A corkscrew needs the piece that bores into the cork and holds it while 450 N pulls straight up, although the stem above is free to spin. The stem's lower end is the datum: it has a 5.5 mm socket 16 mm deep, a 45 degree mouth opening to 7.3 mm and a 3 mm cross hole 8 mm up, for an ISO 8752 spring pin through stem and screw; at the start the cork's top is about 60 mm below, and the point must not yet touch it; the stem then sinks 34.5 mm, and the shortest cork is 38 mm long in an 18.5 mm bottle bore. It must take 3 N·m either way and survive wine and rinsing, and the 100,000 needed a year will be cut on lathes that have no thread-whirling head.

The pull tries to unwind the screw, so pitch and surface matter as much as strength. At 8.5 mm pitch the unwinding torque is 450 × 8.5 / 2π = 609 N·mm, which friction has to hold. The surface is therefore black oxide, with no slippery coat.

The steel is 420 stainless, hardened to 48 HRC after cutting. A cold-headed blank brings the 5.4 mm spigot, and its conical shoulder seats in the socket's mouth, which lines up the cross holes. The flight is 7.3 mm across on a 2 mm core. The core alone takes 450 N at 143 MPa; 3 N·m, which needs the flight too, is to be tested. The round flute, 3.5 mm in radius, suits a chasing tool on a plain lathe.

The point is 57 mm below the stem, so it starts about 3 mm clear and ends some 31 mm deep, short of the cork's far end. It tapers over 7 mm to 0.4 mm.

The part in FreeCAD (millimetres):

```python
"""Worm. Point, flute, shank and spigot; its conical shoulder seats in the socket's mouth, which sets the height of the pin's hole.
The stem's lower end is at z = 62 (boss_bottom), and the point is down."""

import math
import FreeCAD as App
import Part
from FreeCAD import Vector

boss_bottom = 62
socket_d = 5.5
worm_d, worm_core_d, worm_pitch, crest_w = 7.3, 2, 8.5, 0.3
flute_r, shank_bottom = 3.5, 43.3
flute_top, flute_end_angle = 43, 170  # the flute runs out at the left, against the shank
point_z, point_l, point_d = 5, 7, 0.4  # at the start the point is about 3 mm above the cork
spigot_l, spigot_play = 15, 0.1
cross_d = 3
cross_z = 70
flute_half = math.sqrt(flute_r ** 2 - (flute_r - (worm_d - worm_core_d) / 2) ** 2)
flute_flat = worm_pitch - crest_w - 2 * flute_half
spigot_r, spigot_top = (socket_d - spigot_play) / 2, boss_bottom + spigot_l
shank_corners = [(worm_d / 2, boss_bottom), (spigot_r, boss_bottom + worm_d / 2 - spigot_r), (spigot_r, spigot_top - 1),
                 (spigot_r - 0.4, spigot_top), (0, spigot_top)]

# the flute's section: a slot's inner side, closed just outside the worm
flute_x = worm_core_d / 2 + flute_r
outer_x = worm_d / 2 + 0.1
outer_z = flute_flat / 2 + math.sqrt(flute_r ** 2 - (flute_x - outer_x) ** 2)
arc_x = flute_x - flute_r * math.sqrt(0.5)
arc_z = flute_flat / 2 + flute_r * math.sqrt(0.5)

outer_low, outer_high = Vector(outer_x, 0, -outer_z), Vector(outer_x, 0, outer_z)
core_low, core_high = Vector(worm_core_d / 2, 0, -flute_flat / 2), Vector(worm_core_d / 2, 0, flute_flat / 2)
section = Part.Wire([
    Part.Arc(outer_low, Vector(arc_x, 0, -arc_z), core_low).toShape(),
    Part.LineSegment(core_low, core_high).toShape(),
    Part.Arc(core_high, Vector(arc_x, 0, arc_z), outer_high).toShape(),
    Part.LineSegment(outer_high, outer_low).toShape(),
])
helix = Part.makeHelix(worm_pitch, worm_pitch, worm_d / 2)
turn = Part.Wire(helix.Edges).makePipeShell([section], True, True)
turn = turn.rotated(Vector(0, 0, 0), Vector(0, 0, 1), flute_end_angle)

corners = [(0, point_z), (point_d / 2, point_z), (worm_d / 2, point_z + point_l), *shank_corners, (0, point_z)]
profile = Part.Face(Part.makePolygon([Vector(x, 0, z) for x, z in corners]))
worm = profile.revolve(Vector(0, 0, 0), Vector(0, 0, 1), 360)

# the flute stops at the shank's flat lower end
shank_space = Part.makeCylinder(worm_d, worm_pitch, Vector(0, 0, shank_bottom))
for k in range(1, 6):
    flute = turn.translated(Vector(0, 0, flute_top - k * worm_pitch))
    worm = worm.cut(flute.cut(shank_space))

cross_hole = Part.makeCylinder(cross_d / 2, 2 * worm_d, Vector(0, -worm_d, cross_z), Vector(0, 1, 0))

result = worm.cut(cross_hole)
Part.show(result)
```
